Eight forearms of a delta robot meet at one small moving platform, which carries the tool. We make ten a year.

Datum: the platform's centre, at mid height. Four level pins, 4.98 mm in diameter, lie at 42 mm from it, one on each side and square to that side's direction. Each pin carries a rod end 25 mm either way from its middle. The rod-end heads are 16 mm across and must swing freely. Bushes beside them leave 27 mm of pin between for you to hold.

The tool hangs from a square bridge plate that lies 5 mm above the datum. Its register is 19.96 mm square and 1.5 mm deep, with 2.8 mm corners, and centres the tool. Four M2.5 screws hold it, 12.5 mm from the centre toward each side. The tool's stem, up to 13 mm across, passes down through the middle.

Loads are 15 N down at the tool and 32 N at any pin. Every gram costs motor torque.

Pin positions decide whether the platform stays level, so plate and pin bosses are one piece, milled from 6061-T6. Nothing can shift between them.

The plate is 62 mm square and 10 mm thick. Its edge is 31 mm from the centre, and the rod-end heads come in to 34 mm, so they clear it by 3 mm.

Each boss is 10 mm round and 27 mm long, with a 5 mm reamed bore and 2.5 mm of wall. It stands on a neck only 10 mm wide and 7 mm thick, to save weight. With 32 N at the pin, 11 mm from the edge, the neck sees 32 × 11/82 = 4 MPa.

A 20 mm square window centres the bridge's register and lets the stem through. Its 2.8 mm corners suit the cutter. The bosses are milled square from above and below, then rounded and reamed edge by edge.

CAD program (FreeCAD, mm):

```python
"""Platform."""

import math

import FreeCAD as App
import Part
from FreeCAD import Vector

CHAINS = range(4)
PLATFORM_R = 42
M2_5 = 2.5
CORE_M2_5 = 2.05
LEAD_IN = 0.3
BARREL_L = 27
BALL_BORE = 5
PLATFORM, PLATFORM_T, PLATFORM_CORNER, PLATFORM_EDGE = 62, 10, 5, 1
WINDOW, WINDOW_CORNER = 20, 2.8  # round corners
BOSS_NECK_W, BOSS_NECK_T, BOSS_BLEND, BOSS_EDGE = 10, 7, 3.2, 0.5
BRIDGE_SCREW_R = 12.5
BRIDGE_TAP = 6
BRIDGE_DRILL = 7.5

X, Z = Vector(1, 0, 0), Vector(0, 0, 1)


def rims(part, radius):
    """The full circles of that radius among a piece's edges."""
    return [e for e in part.Edges if isinstance(e.Curve, Part.Circle) and e.isClosed() and abs(e.Curve.Radius - radius) < 1e-4]


def neck(radius, width, length, blend):
    """A barrel's section, with a neck that runs out along +x."""
    y = width / 2
    centre = Vector(math.sqrt((radius + blend) ** 2 - (y + blend) ** 2), y + blend, 0)
    on_barrel = centre * (radius / (radius + blend))
    on_neck = Vector(centre.x, y, 0)
    middle = centre + ((on_barrel + on_neck) * 0.5 - centre).normalize() * blend

    def below(p):
        """The same point on the neck's other side."""
        return Vector(p.x, -p.y, 0)

    end = Vector(length, y, 0)
    return Part.Face(Part.Wire([
        Part.Arc(on_barrel, middle, on_neck).toShape(),
        Part.LineSegment(on_neck, end).toShape(),
        Part.LineSegment(end, below(end)).toShape(),
        Part.LineSegment(below(end), below(on_neck)).toShape(),
        Part.Arc(below(on_neck), below(middle), below(on_barrel)).toShape(),
        Part.Arc(below(on_barrel), Vector(-radius, 0, 0), on_barrel).toShape(),
    ]))


def rounded_block(size, height, corner):
    """A square block about the origin, its upright edges rounded."""
    block = Part.makeBox(size, size, height, Vector(-size / 2, -size / 2, -height / 2))
    return block.makeFillet(corner, [e for e in block.Edges if abs(e.CenterOfMass.z) < 1e-6])


# one pin boss, along z, its neck toward +x
boss = Part.makeCylinder(PLATFORM_T / 2, BARREL_L, Vector(0, 0, -BARREL_L / 2))
boss = boss.makeChamfer(BOSS_EDGE, rims(boss, PLATFORM_T / 2))
section = neck(PLATFORM_T / 2, BOSS_NECK_T, PLATFORM_R - PLATFORM / 2, BOSS_BLEND)
section.translate(Vector(0, 0, -BOSS_NECK_W / 2))
boss = boss.fuse(section.extrude(Vector(0, 0, BOSS_NECK_W))).removeSplitter()
boss = boss.cut(Part.makeCylinder(BALL_BORE / 2, BARREL_L + 2, Vector(0, 0, -BARREL_L / 2 - 1)))
boss = boss.makeChamfer(LEAD_IN, rims(boss, BALL_BORE / 2))

platform = rounded_block(PLATFORM, PLATFORM_T, PLATFORM_CORNER)
levels = [e for e in platform.Edges if abs(e.CenterOfMass.z) > PLATFORM_T / 2 - 1e-6]
platform = platform.makeChamfer(PLATFORM_EDGE, levels)
platform = platform.cut(rounded_block(WINDOW, 2 * PLATFORM_T, WINDOW_CORNER))
for i in range(4):
    top = App.Rotation(Z, 90 * i).multVec(Vector(BRIDGE_SCREW_R, 0, 0)) + Vector(0, 0, PLATFORM_T / 2)
    platform = platform.cut(Part.makeCylinder(M2_5 / 2, BRIDGE_TAP, top, -Z))
    platform = platform.cut(Part.makeCylinder(CORE_M2_5 / 2, BRIDGE_DRILL, top, -Z))

seat = App.Placement(Vector(PLATFORM_R, 0, 0), App.Rotation(X, 90) * App.Rotation(Z, 180))
bosses = []
for i in CHAINS:
    turn = App.Placement(Vector(0, 0, 0), App.Rotation(Z, 360 / len(CHAINS) * i))
    bosses.append(boss.transformed((turn * seat).toMatrix()))
platform = platform.multiFuse(bosses).removeSplitter()

result = platform
Part.show(result)
```
